- Job: hold the upright post of a mirror on a laundry machine's cabinet, so that the post slides up and down and turns by hand.
- Post: round tube, 32 mm outside. Its axis is upright, 19 mm behind the inner face of the cabinet's front wall, which is 2.5 mm steel.
- A hand lever with an M8 stud comes through that wall, square to it, and presses on the post to lock it. Its nut is on the wall.
- A 6 mm cross pin in the post meets the socket's lower end at the top of the travel.
- Load: a 100 N push on the raised mirror, 972 mm above the socket's upper end.
- Room: 160 mm of height inside the cabinet.
- Warm, damp air. 150 a year.

A plain length of steel tube does this: sawn square, drilled once and welded along the wall. I choose 38 mm outside with a 2.5 mm wall. The 33 mm bore gives the post 1 mm of play, enough for paint, and the 19 mm radius just touches the wall, where the weld goes.

Length decides how steady the mirror is. At 130 mm, the push of 100 N × 0.972 m = 97 N m becomes 97 / 0.13 = 750 N at the lower mouth, which the tube carries easily. Unlocked, 1 mm of play over 130 mm would let the mirror sway about 8 mm each way; the lever takes that up.

The stud passes a 9 mm hole at mid-length, through the front wall only, so the post is pushed against an unbroken back. The square-cut lower end serves as the stop for the pin.

The model, in FreeCAD:

```python
"""Mirror socket, drawn about the post's axis, with z as the height above the floor. The inner face of the cabinet's front wall lies at y = -19."""

import FreeCAD as App
import Part
from FreeCAD import Vector

CLEAR = {3: 3.4, 4: 4.5, 5: 5.5, 6: 6.6, 8: 9, 10: 11}  # ISO 273
MIRROR_TUBE = 32
MIRROR_SOCKET_Z = (820, 950)
MIRROR_LOCK_Z = 885
UP = Vector(0, 0, 1)
REAR = Vector(0, 1, 0)


def round_tube(d, wall, span):
    base = Vector(0, 0, span[0])
    length = span[1] - span[0]
    outer = Part.makeCylinder(d / 2, length, base, UP)
    inner = Part.makeCylinder(d / 2 - wall, length, base, UP)
    return outer.cut(inner)


def make_mirror_socket():
    socket = round_tube(MIRROR_TUBE + 6, 2.5, MIRROR_SOCKET_Z)
    hole = Part.makeCylinder(CLEAR[8] / 2, 30, Vector(0, -30, MIRROR_LOCK_Z), REAR)
    return socket.cut(hole)


result = make_mirror_socket()
Part.show(result)
```
